Pushing a breaker's open button has to turn a release shaft deep behind it, and this rod joins the two. Counting from the rear face of a plastic guide block with a 6.2 mm bore, the button's 4.44 mm socket opens 45 mm in front and is 8 mm deep, and the release shaft's flat paddle rests 36.7 mm behind. The rod moves 9 mm with about 20 N while the paddle tilts by some 20°, a coil spring of 7.4 mm bore round it pushes the button back out, and that outward travel has to end at the block's rear face; it is an indoor part, and 800 a year are needed.

The force is small, so the guide bore sets the size: 6 mm in diameter, which also passes through the spring. Free-cutting steel 11SMnPb30 is turned complete from bar and zinc plated.

- **Front:** a knurled tip of 4.5 mm, 7.5 mm long, presses into the button's socket until the shoulder meets its mouth.
- **Middle:** a groove of 5 mm diameter begins level with the block's rear face. Its E-clip lands there and ends the outward travel.
- **Rear:** the end just meets the resting paddle, so no stroke is lost. Its edge is rounded by 2.5 mm, since the tilting paddle slides over it.

That makes the rod 89.2 mm long.

CAD program (OpenSCAD, mm):

```openscad
// Trip rod. Z runs to the rear, and the guide block's rear face lies at z = 24.

$fn = 96;

BUTTON_D = 16;
BUTTON_FACE = -35;
PUSH = 9;
ROD_TIP_D = 4.5;
CAM = [75, 202];
TRIP_TAIL = [120, 93];
TRIP_SHAFT = pol(CAM, TRIP_TAIL[0], TRIP_TAIL[1]);
PADDLE_T = 3;
PADDLE_SEAT = 5;
GUIDE_Y = BUTTON_FACE + BUTTON_D + PUSH;
GUIDE_L = 34;

groove = GUIDE_Y + GUIDE_L;
end = TRIP_SHAFT[0] - PADDLE_SEAT - PADDLE_T;
r = ROD_TIP_D / 2;
tip = BUTTON_FACE + BUTTON_D - 9.5;
shoulder = BUTTON_FACE + BUTTON_D - 2;
rod_r = 3;
end_round = 2.5;

function pol(centre, radius, angle) = centre + radius * [cos(angle), sin(angle)];

rotate_extrude()
    polygon(concat(
        [
            [0, tip],
            [r - 0.4, tip],
            [r, tip + 0.8],
            [r, shoulder],
            [rod_r, shoulder],
            [rod_r, groove],
            [2.5, groove],
            [2.5, groove + 0.75],
            [rod_r, groove + 0.75]
        ],
        [for (a = [0 : 3.75 : 90]) pol([rod_r - end_round, end - end_round], end_round, a)],
        [[0, end]]
    ));
```
